This piece holds a wheel's gearmotor to the inside of a robot's 2 mm side wall, in line with a bearing housing outside. 160 a year.

Measure from the gearbox's face along its axis. The gearbox is 42 mm round, with a 25 mm pilot 2 mm high and four M4 threads, 9 mm deep, on a 35 mm circle. The wall's inner face is at 13 mm, with a 34.8 mm hole. The housing's 34 mm spigot comes through it and ends at 10 mm. Four M4 screws on a 48 mm circle, turned 45° from the gearbox's, come through housing and wall and reach 8 mm past the wall's inner face; they must find their threads here. A 22 mm coupling turns in the middle.

Peak torque is 14.8 N m. A cross plate stands 30 mm from the axis.

Gearbox and housing must share one axis, so both are located by turned registers: a 25 mm bore for the pilot and a 34 mm recess for the spigot. The recess is 3.5 mm deep, 0.5 mm more than the spigot needs, so the faces clamp the wall and the spigot never bottoms. The 25 mm bore also clears the coupling by 1.5 mm all round.

6061 aluminium bar, turned and then drilled on the mill, suits a round piece with two bolt circles. The 58 mm outside spreads the clamping over the thin wall and stays 1 mm off the cross plate.

The gearbox's screws sit in 8 mm deep counterbores, below the wall, on 5 mm of metal. At peak torque each takes 14.8/(4 × 0.0175) = 211 N. The housing's screws get 9 mm of M4 thread. Towards the gearbox the flange steps down to 43 mm.

The part in CadQuery (millimetres):

```python
"""Motor flange."""

import cadquery as cq

CLEAR = {2.5: 2.9, 3: 3.4, 4: 4.5, 5: 5.5, 6: 6.6}  # clearance holes
EDGE = 0.5  # lead-in chamfers
SIDE_T = 2
HALF_W = 137
WALL_X = HALF_W - SIDE_T
SPIGOT_D = 34
SPIGOT_L = 5
HOUSING_PCD = 48
MOTOR_FLANGE_D = 58
MOTOR_NECK_D, MOTOR_NECK_L = 43, 4  # toward the gearbox the flange steps down to 1 mm more than the gearbox's 42 mm
GEARBOX_AT = 122
PILOT_D = 25
GEARBOX_PCD = 35
GEARBOX_SEAT = 5


def turned(profile):
    """A round piece, from the (radius, z) corners of its half section."""
    return cq.Workplane("XZ").polyline(profile).close().revolve(360, (0, 0, 0), (0, 1, 0))


MOTOR_FLANGE_L, RECESS_Z, GEARBOX_SINK = WALL_X - GEARBOX_AT, HALF_W - SPIGOT_L - GEARBOX_AT - 0.5, 7.5
MOTOR_FLANGE_PROFILE = [(PILOT_D / 2 + EDGE, 0), (MOTOR_NECK_D / 2 - EDGE, 0), (MOTOR_NECK_D / 2, EDGE), (MOTOR_NECK_D / 2, MOTOR_NECK_L),
                        (MOTOR_FLANGE_D / 2 - EDGE, MOTOR_NECK_L), (MOTOR_FLANGE_D / 2, MOTOR_NECK_L + EDGE), (MOTOR_FLANGE_D / 2, MOTOR_FLANGE_L - EDGE),
                        (MOTOR_FLANGE_D / 2 - EDGE, MOTOR_FLANGE_L), (SPIGOT_D / 2 + EDGE, MOTOR_FLANGE_L), (SPIGOT_D / 2, MOTOR_FLANGE_L - EDGE), (SPIGOT_D / 2, RECESS_Z), (PILOT_D / 2, RECESS_Z), (PILOT_D / 2, EDGE)]

flange = (
    turned(MOTOR_FLANGE_PROFILE)
    .faces(">Z").workplane(origin=(0, 0, 0))
    .polarArray(GEARBOX_PCD / 2, 0, 360, 4)
    .cboreHole(CLEAR[4], GEARBOX_SINK, MOTOR_FLANGE_L - GEARBOX_SEAT)
    .faces(">Z").workplane(origin=(0, 0, 0))
    .polarArray(HOUSING_PCD / 2, 45, 360, 4)
    .hole(4)  # M4
)

result = flange
```
